We need 60 a year of the level axle at the end of a feeding robot's upper arm, which keeps the forearm upright while the arm lifts. It turns in two bearings of 15 mm bore and 5 mm width, whose outer faces are 24 mm apart; 2.5 mm beyond one of them sits a 5 mm thick crank with a hexagonal hole, 13 mm across flats, and 7 mm beyond the other begins the forearm's support, a bar 14 mm high and 32 mm wide with M3 threads 12.5 mm to each side, its flat faces parallel to two of the hexagon's flats. The axle carries 5 N m of bending and 4 N m of torque, passes a 4 mm cable through its middle, and has a 40 mm opening in the covers round its forearm end.

Everything sits in line on one axis, so I turn the axle and mill only its ends. A 10 mm bore leaves room for the cable and a soft bush. That leaves a thin wall, hence 7075-T6: 5 N m on a 15/10 mm tube makes about 19 MPa.

The hexagon needs no extra diameter, as 13 mm across flats is 15 mm across corners. A circlip groove beside the bearing and a 17.5 mm shoulder at the other end hold the axle endwise.

The forearm end is a 38 mm flange, 8 mm thick, which clears the opening by 1 mm all round. A slot 2 mm deep and 14.05 mm wide takes the bar's end. The slot carries the torque, so the two M3 screws only clamp. Bending pries over half the bar's height: 5 N m over 7 mm is about 360 N for each screw. Their heads are sunk into the back of the flange.

The model, in CadQuery:

```python
"""Elbow axle. Hollow for the harness; the tongue, which is the forearm's support bar, sits in the slot of its flange, and the level crank on its hexagon.

z runs along the axle toward the forearm; the bearings' outer faces lie at z = -1 and z = 23.
"""

import math

import cadquery as cq

CLEAR = {1.6: 2, 2: 2.4, 3: 3.4, 4: 4.5}  # ISO 273 medium; coarse for M1.6
CAP_HEAD = {1.6: (3, 1.5), 2: (3.8, 1.5), 3: (5.5, 2.5), 4: (7, 3)}  # ISO 4762: head, key
BEARINGS = {6802: (15, 24, 5, 17.9), 6803: (17, 26, 5, 19.9), 6805: (25, 37, 7, 28.8)}  # bore, outside, width, inner ring
CIRCLIPS = {15: (14.3, 1, 2.2), 17: (16.2, 1, 2.3), 25: (23.9, 1.2, 3)}  # DIN 471: groove, thickness, width
END_PLAY = 0.1
LEAD_IN = 0.4
SLIP = 0.02
SHAFT_BODY = 17.5
TUBE_Y = -2
HUB_END = 23
HUB_SINK = 1
AXLE_CLIP_Y = TUBE_Y + HUB_SINK
CRANK_T = 5
CRANK_Y = -8.5
CRANK_HEX = 13
AXLE_BORE, AXLE_FLANGE, AXLE_FLANGE_Y, AXLE_SLOT, AXLE_SCREW_X = 10, 38, (24, 32), 2, 12.5
TONGUE_T = 14


bore = BEARINGS[6802][0]
back, face = AXLE_FLANGE_Y
groove, thickness, _ = CIRCLIPS[bore]
groove_width = thickness + END_PLAY

# Shaft, circlip groove and flange, from the crank's end up
axle = (
    cq.Workplane("XY", origin=(0, 0, CRANK_Y))
    .circle((bore - SLIP) / 2).extrude(AXLE_CLIP_Y - groove_width - CRANK_Y)
    .faces(">Z").workplane().circle(groove / 2).extrude(groove_width)
    .faces(">Z").workplane().circle(bore / 2).extrude(HUB_END - AXLE_CLIP_Y)
    .faces(">Z").workplane().circle(SHAFT_BODY / 2).extrude(back - HUB_END)
    .faces(">Z").workplane().circle(AXLE_FLANGE / 2).extrude(face - back)
    .faces(">Z").workplane().hole(AXLE_BORE)
)

# Lead-ins: both rims of the crank's end, and the flange's outer rim
axle = (
    axle.faces("<Z").edges().chamfer(LEAD_IN)
    .faces(">Z").edges(cq.selectors.RadiusNthSelector(-1)).chamfer(LEAD_IN)
)

# Slot for the tongue
axle = (
    axle.copyWorkplane(cq.Workplane("XY", origin=(0, 0, face)))
    .rect(2 * AXLE_FLANGE, TONGUE_T + 0.05)
    .cutBlind(-AXLE_SLOT)
)

# Hexagon for the level crank
hexagon = (
    cq.Workplane("XY", origin=(0, 0, CRANK_Y))
    .circle(bore)
    .polygon(6, (CRANK_HEX - 2 * SLIP) / math.cos(math.radians(30)))
    .extrude(CRANK_T)
)
axle = axle.cut(hexagon)

# Cap screws, their heads sunk in the flange's back
flange_back = cq.Plane(origin=(0, 0, back), xDir=(1, 0, 0), normal=(0, 0, -1))
axle = (
    axle.copyWorkplane(cq.Workplane(flange_back))
    .pushPoints([(-AXLE_SCREW_X, 0), (AXLE_SCREW_X, 0)])
    .cboreHole(CLEAR[3], CAP_HEAD[3][0] + 0.5, 3 + 0.2, face - back)
)

result = axle
```
